- Roofs the front of a gantry's left truck and carries the operator's console on an arm.
- Datum: inner face of the truck's front end plate, and the roof's top.
- The truck's two 8 mm walls measure 225 mm over their outer faces and end 50 mm below the top. The column begins 530 mm back.
- The arm's foot is 170 x 270 mm, centred 140 mm back. Four M6 screws hold it, 130 mm apart across and 230 mm along.
- A 14 mm cable comes up at the foot's centre through a grommet for a 50 mm hole.
- The truck's side cover needs an M5 thread in the outer side, 455 mm back and 20 mm down.
- Load: 32 kg, centred about 70 mm outward of the foot's centre, and 200 N of push 710 mm up.
- Slag falls on it. 120 a year.

The roof has to close the truck and feed the console's moment into both walls. A channel does this: 6 mm S235, laser-cut and bent, with 50 mm legs that stand on the walls' edges and are welded there. The 530 mm bends are short work for a press brake.

The worst push is sideways. 200 N at 710 mm plus the console's offset weight make about 164 N m, so the two screws on one side, 130 mm across from the others, pull about 0.6 kN each. Six turns of M6 thread in the sheet carry that, so no nuts are needed inside the closed truck. These threads are tapped after welding.

The bends have an 8 mm inner radius, which leaves 197 mm of flat top for the 170 mm foot. The 50 mm hole takes the grommet, and the outer leg has the M5 thread for the cover. That one is drilled and tapped after bending: its edge lies only 4 mm from the bend, which would pull a laser-cut hole oval.

The part in CadQuery (millimetres):

```python
"""Console deck."""

import cadquery as cq

TRUCK_Y, TRUCK_L, TRUCK_IN, TRUCK_OUT = 155, 1390, -75, 150
TRUCK_TOP = 505
END_T = 10
DECK_T = 6
DECK_R = 8
DECK_LEG = 50
TRUCK_W = TRUCK_OUT - TRUCK_IN
WALL_END = TRUCK_L / 2 - END_T
COVER_LIP_SCREW_Z = 485
COVER_MID_SCREW = 230
ARM_FOOT_Y = -390
ARM_PORT = 50
ARM_BASE_SCREWS = (130, 230)


def deck(length):
    """A channel over both walls, along y from 0. Deck and walls are pieces of their own, since the truck is longer than a 1250 mm press brake"""
    outside = (
        cq.Workplane("XY", origin=(0, 0, -DECK_LEG))
        .box(TRUCK_W, length, DECK_LEG, centered=(True, False, False))
        .edges("|Y and >Z")
        .fillet(DECK_R + DECK_T)
    )
    inside = (
        cq.Workplane("XY", origin=(0, 0, -DECK_LEG))
        .box(TRUCK_W - 2 * DECK_T, length, DECK_LEG - DECK_T, centered=(True, False, False))
        .edges("|Y and >Z")
        .fillet(DECK_R)
    )
    return outside.cut(inside)


def make_front_deck(side=1):
    screw = (
        cq.Workplane("YZ", origin=(side * TRUCK_W / 2, 0, 0))
        .center(WALL_END - COVER_MID_SCREW, COVER_LIP_SCREW_Z - TRUCK_TOP)
        .circle(5 / 2)
        .extrude(-side * DECK_T)
    )
    return deck(WALL_END - TRUCK_Y).cut(screw)


y = ARM_FOOT_Y - TRUCK_Y + WALL_END
arm_port = cq.Workplane("XY", origin=(0, y, 0)).circle(ARM_PORT / 2).extrude(-DECK_T)
arm_screws = (
    cq.Workplane("XY", origin=(0, y, 0))
    .rarray(*ARM_BASE_SCREWS, 2, 2)
    .circle(6 / 2)
    .extrude(-DECK_T)
)

result = make_front_deck(-1).cut(arm_port).cut(arm_screws)
```
